A smooth wheel that turns a toothed belt by its back, up toward a drive pulley.

- Datum: the motor plate's face, z = 0, on the wheel's axis.
- It runs on two 6002 bearings (15 × 32 × 9 mm) at z = 2 to 11 and 19 to 28. Their outer rings turn with it under load.
- The shaft's head, 20 mm across, fills z = 28 to 30.
- Belts are 15, 20 or 25 mm wide, the widest centred at z = 16. The wheel must keep them in line with the pulley, z = 3 to 29.
- The belt bends backward here, so the wheel must be larger than the 46.6 mm pulley.
- The nearest pulley's teeth pass 30 mm from the axis.
- Load: up to 1,210 N of belt pull turned through 161°, about 2.4 kN on the wheel. Belt speed 1.5 m/s.
- 2,400 a year.

One wheel serves all three belt widths. It is turned from 6061-T6 bar in two chuckings, with the track plunged between the flanges.

The track is 50 mm across, larger than the pulley, and 26 mm wide, so the 25 mm belt has 0.5 mm each side. The flanges are 1 mm thick and 54 mm across. Their 27 mm radius leaves 3 mm to the nearest pulley.

Because the outer rings turn under load, a loose fit would let them creep. Both seats are therefore bored to 31.98 mm for a press fit. Each ends at a shoulder of 28 mm bore, with 8 mm of metal between them. The second seat is 11 mm deep for a 9 mm bearing, so the shaft's head sits inside the wheel. About 9 mm of wall is left under the track. Chamfers of 0.5 mm lead the bearings in.

The model, in build123d:

```python
"""Idler."""

from typing import NamedTuple
from build123d import *

CUT = Mode.SUBTRACT
LEAD_IN = 0.5


class Bearing(NamedTuple):
    """A ball bearing, the spacer rings that bear on its inner ring, the bore between the shoulders of a wheel, and how tight its seat is (M7 to N7)."""
    number: int
    bore: int
    d: int
    w: int
    ring: float
    spacer: int
    shoulder: int
    tight: float

    @property
    def seat(self):
        return self.d - self.tight  # the outer ring turns under the belt's pull, and is pressed in


IDLER_BEARING = Bearing(6002, 15, 32, 9, 20.4, 20, 28, 0.02)
IDLER_D, IDLER_W, SHIM_T = 50, 28, 2  # larger than the pulley, for it bends the belt backward
IDLER_SEAT = IDLER_W - SHIM_T
IDLER_FLANGE_D, IDLER_FLANGE_T = 54, 1  # keeps the belt on the pulley


def rounds(d, zs, places=((0, 0),), mode=Mode.ADD):
    with Locations(*places), Locations((0, 0, sum(zs) / 2)):
        Cylinder(d / 2, abs(zs[1] - zs[0]), mode=mode)


def wheel_on_two_bearings(d, bearing, zs, seats):
    """A plain wheel with a bearing seat at each end, each down to a shoulder."""
    with BuildPart() as wheel:
        rounds(d, zs)
        rounds(bearing.shoulder, zs, mode=CUT)
        for end, shoulder in zip(zs, seats):
            rounds(bearing.seat, (end, shoulder), mode=CUT)
        ends = wheel.edges().filter_by(GeomType.CIRCLE).group_by(Axis.Z)
        chamfer(ends[0] + ends[-1], LEAD_IN)
    return wheel.part


with BuildPart() as idler:
    add(wheel_on_two_bearings(IDLER_FLANGE_D, IDLER_BEARING, (SHIM_T, SHIM_T + IDLER_W), (SHIM_T + IDLER_BEARING.w, SHIM_T + IDLER_SEAT - IDLER_BEARING.w)))
    with BuildSketch(Plane.XY.offset(SHIM_T + IDLER_FLANGE_T)):
        Circle(IDLER_FLANGE_D)
        Circle(IDLER_D / 2, mode=CUT)
    extrude(amount=IDLER_W - 2 * IDLER_FLANGE_T, mode=CUT)

result = idler.part
```
